The filler cap on our drone's chemical tank needs a seal. The neck's rim is flat from 103.9 to 110.4 mm diameter. The cap's inner floor is flat, with a shallow pocket round its edge, 108.8 mm across and 1.2 mm deep, that can hold the seal when the cap is off. Cap and neck share a thread with 3 mm pitch. With the cap closed, the gap between rim and floor should be 2 mm, and nothing but the seal stops the cap. A gloved hand closes it many times a day. The liquid only sloshes against it, at 0.02 bar at most. Rim and floor may be a few tenths out of flat. 500 a year.

At 0.02 bar the seal needs little pressure, but it has to follow a large rim that is not quite flat, and a hand must be able to squeeze it all round. Solid rubber would be too stiff for that, so this is closed-cell EPDM sponge. A flat ring is cut from sheet with a steel-rule die.

It is 3 mm thick and closes to 2 mm. That third of squeeze takes up a few tenths of unevenness, and on a 3 mm pitch it costs a third of a turn. The outside is 109.6 mm, 0.8 mm more than the pocket, so the ring stays in the cap by its own pressure. The inside is 96 mm, well within the rim's 103.9 mm, so the whole inner edge of the rim lands on sponge.

The part in CadQuery (millimetres):

```python
"""Cap seal. Closed-cell EPDM sponge, which a hand can squeeze all round."""

import cadquery as cq

NECK_D = 112
NECK_PITCH = 3
CAP_SEAL_FREE = 3


def minor(thread, pitch):
    return thread - 1.08 * pitch


seal = (
    cq.Workplane("XY")
    .circle(minor(NECK_D, NECK_PITCH) / 2 + 0.4)
    .circle(NECK_D / 2 - 8)
    .extrude(CAP_SEAL_FREE)
)

result = seal
```
